A camera fork rolls endlessly on this hollow axis, which also closes the fork's barrel. Places run backward from the front face of the front bearing.

- Barrel: bore 66 mm, outside 94 mm, rear face at −15; four M3 threads at ±14 by ±37.5 mm.
- Lip seal 25 x 35 x 6 mm, from −8 to −2.
- Bearings 20 x 37 x 9 mm, from 0 and from 18.
- Gear with 20 mm bore and 3 mm key, from 27 to 36; M20 x 1 lock nut from 36 to 40.
- Inside: a slip ring with 12.4 mm body, 25 mm flange and two M2 screws 20 mm apart. Gas must pass it.
- On the front: a circuit board on three M3 posts, 24 mm from the axis.
- The head is pushed in from the front, unseen.
- Load: 245 N sideways, 126 mm ahead. 5 rpm, 10 m of water. 200 a year.

One turned piece of 6061 keeps barrel, seal and bearings on a common axis. A 65.92 mm spigot with an O-ring groove enters the barrel, and a 5 mm flange takes four countersunk screws.

Diameters fall toward the rear, so everything slides on from there: a 25 mm seal track, then 20 mm for bearings and gear, then the thread. From the track a 30° cone leads down to a 22.5 mm bearing shoulder. It opens the seal's lips as the head goes in blind.

The bore is 13.5 mm, for the slip ring's body. At the front bearing the load bends the tube with 245 x 0.1305 = 32 N m, about 51 MPa. The slip ring sits in a recess, with a shallow slot under its flange for the gas.

Aluminium is a soft track for a seal. At 5 rpm the lip moves only 6.5 mm/s, but wear must be tested.

The part in FreeCAD (millimetres):

```python
"""Spindle."""

import FreeCAD as App
import Part
from FreeCAD import Vector
from math import cos, radians, sin

X, Z = Vector(1, 0, 0), Vector(0, 0, 1)
SIDES = (1, -1)
PITCH = {2: 0.4, 2.5: 0.45, 3: 0.5, 4: 0.7, 5: 0.8, 6: 1, 8: 1.25, 10: 1.5, 12: 1.5, 16: 1.5, 20: 1.5}  # from M12 they are gland threads
CORE = {2: 1.6, 2.5: 2.05, 3: 2.5, 4: 3.3, 5: 4.2, 6: 5, 8: 6.8, 10: 8.5, 12: 10.5, 16: 14.5, 20: 18.5}
CLEAR = {2: 2.4, 2.5: 2.9, 3: 3.4, 4: 4.5, 5: 5.5, 6: 6.6, 8: 9, 10: 10.5}
SUNK_HEAD = 2.24  # ISO 10642: across, in diameters
BEARING = {6003: (17, 35, 10), 6902: (15, 28, 7), 6802: (15, 24, 5), 6904: (20, 37, 9), 6705: (25, 32, 4), 7901: (12, 24, 6)}
KEY_SEAT = {3: (1.8, 1.4), 4: (2.5, 1.8), 5: (3, 2.3)}  # DIN 6885: depth in the shaft, in the hub
GROOVE = {1.5: (2, 1.15), 2: (2.6, 1.55)}  # O-ring cord: groove width, depth
LEAD_IN = 0.5
FIRM = 0.01  # comes off the bearings' bore, so that the spindle slides in
ROLL_SEAT = -14
ROLL_SPACER = 9
ROLL_TRACK = 25
ROLL_SHOULDER = 22.5
ROLL_LEAD = 2.2
ROLL_BEARINGS = [ROLL_SEAT, ROLL_SEAT + BEARING[6904][2] + ROLL_SPACER]
ROLL_GEAR = ROLL_BEARINGS[1] + BEARING[6904][2]
ROLL_TEETH, ROLL_KEY_AT, ROLL_KEY, SPINDLE_END, SPINDLE_BORE = ROLL_GEAR + 5, ROLL_GEAR + 3.5, 6, ROLL_GEAR + 13.5, 13.5
RING_ROOM = 27
RING_SUNK = 4
RING_SCREWS = [(s * 10, 0) for s in SIDES]
BALL_Y = -140
BARREL_R = 47
BARREL_BORE = 66
BARREL_END = 111
SPINDLE_SCREWS, SPINDLE_FLANGE, SPINDLE_SPIGOT = [(a * 14, b * 37.5) for a in SIDES for b in SIDES], 5, 8
HEAD_POSTS = [(24 * cos(radians(a)), 24 * sin(radians(a))) for a in (0, 120, 240)]


def half_section(points):
    """The half section (r, z) of a round piece; a third number chamfers that corner."""
    corners = []
    for before, here, after in zip([points[-1], *points], points, [*points[1:], points[0]]):
        spot = Vector(here[0], 0, here[1])
        if len(here) > 2:
            for to in (before, after):
                corners.append(spot + (Vector(to[0], 0, to[1]) - spot).normalize() * here[2])
        else:
            corners.append(spot)
    return Part.Face(Part.makePolygon([*corners, corners[0]]))


def turn(*points):
    """Revolves a half section about z."""
    return half_section(points).revolve(Vector(0, 0, 0), Z, 360)


def bore(spots, way, *steps, lead=0):
    """Round holes in a face that looks along way; each step is (diameter, depth), and lead chamfers the mouth."""
    points, top = [(0, 0)], 0
    for d, depth in steps:
        points += [(d / 2, -top), (d / 2, -depth)]
        top = depth
    if lead:
        points[1:2] = [(steps[0][0] / 2 + lead, 0), (steps[0][0] / 2, -lead)]
    drill = turn(*points, (0, -top))
    turned = App.Rotation(Z, way)
    return Part.makeCompound([drill.transformed(App.Placement(Vector(*spot), turned).toMatrix()) for spot in spots])


def tap(spots, way, m, depth):
    """Blind tapped holes, drilled two pitches deeper than the thread."""
    return bore(spots, way, (m, depth), (CORE[m], depth + 2 * PITCH[m]))


def countersink(spots, way, m, depth):
    return bore(spots, way, (CLEAR[m], depth), lead=(SUNK_HEAD * m - CLEAR[m]) / 2)


def on_z(z, spots):
    return [(x, y, z) for x, y in spots]


def slot(a, b, r, way):
    """A round-ended slot between the centres a and b, extruded by the vector way."""
    along = (b - a).normalize() * r
    side = way.cross(along).normalize() * r
    outline = Part.Wire([
        Part.LineSegment(a + side, b + side).toShape(),
        Part.Arc(b + side, b + along, b - side).toShape(),
        Part.LineSegment(b - side, a - side).toShape(),
        Part.Arc(a - side, a - along, a + side).toShape(),
    ])
    return Part.Face(outline).extrude(way)


def key_seat(d, width, z, length):
    """The seat for a parallel key, on the +x side of a shaft along z."""
    ends = (length - width) / 2
    start = d / 2 - KEY_SEAT[width][0]
    return slot(Vector(start, 0, z - ends), Vector(start, 0, z + ends), width / 2, X * (d - start))


SPINDLE_FACE = BALL_Y + BARREL_END
RING_SEAT = SPINDLE_FACE - SPINDLE_SPIGOT + RING_SUNK


def make_spindle():
    """Closes the barrel and slides into the bearings from the front; the head comes off once the slip ring is unplugged and lock nut, gear and key are removed. z runs backward, and the front bearing's front face lies at z = -14."""
    spigot, face, back, r = (BARREL_BORE - 0.08) / 2, SPINDLE_FACE, SPINDLE_FACE + SPINDLE_FLANGE, (BEARING[6904][0] - FIRM) / 2
    groove, (width, depth) = face - SPINDLE_SPIGOT / 2, GROOVE[2]
    spindle = turn(
        (SPINDLE_BORE / 2, face - SPINDLE_SPIGOT), (spigot, face - SPINDLE_SPIGOT, LEAD_IN), (spigot, groove - width / 2), (spigot - depth, groove - width / 2), (spigot - depth, groove + width / 2), (spigot, groove + width / 2),
        (spigot, face), (BARREL_R, face), (BARREL_R, back, 1), (ROLL_TRACK / 2, back), (ROLL_TRACK / 2, ROLL_SEAT - ROLL_LEAD), (ROLL_SHOULDER / 2, ROLL_SEAT), (r, ROLL_SEAT),
        (r, ROLL_TEETH + 2), (r - 0.8, ROLL_TEETH + 2), (r - 0.8, ROLL_TEETH + 3.6), (10, ROLL_TEETH + 3.6), (10, SPINDLE_END, 0.7), (SPINDLE_BORE / 2, SPINDLE_END, LEAD_IN))
    spindle = spindle.cut(key_seat(BEARING[6904][0], 3, ROLL_KEY_AT, ROLL_KEY))
    spindle = spindle.cut(countersink([(z, x, back) for x, z in SPINDLE_SCREWS], Z, 3, SPINDLE_FLANGE))
    spindle = spindle.cut(tap(on_z(face - SPINDLE_SPIGOT, HEAD_POSTS), -Z, 3, 6))
    spindle = spindle.cut(bore([(0, 0, face - SPINDLE_SPIGOT)], -Z, (RING_ROOM, RING_SUNK)))
    spindle = spindle.cut(tap(on_z(RING_SEAT, RING_SCREWS), -Z, 2, 5))
    spindle = spindle.cut(slot(Vector(0, 0, RING_SEAT), Vector(0, RING_ROOM / 2 - 2.1, RING_SEAT), 2, Z))  # the gas passes under the slip ring's flange
    return spindle


result = make_spindle()
Part.show(result)
```
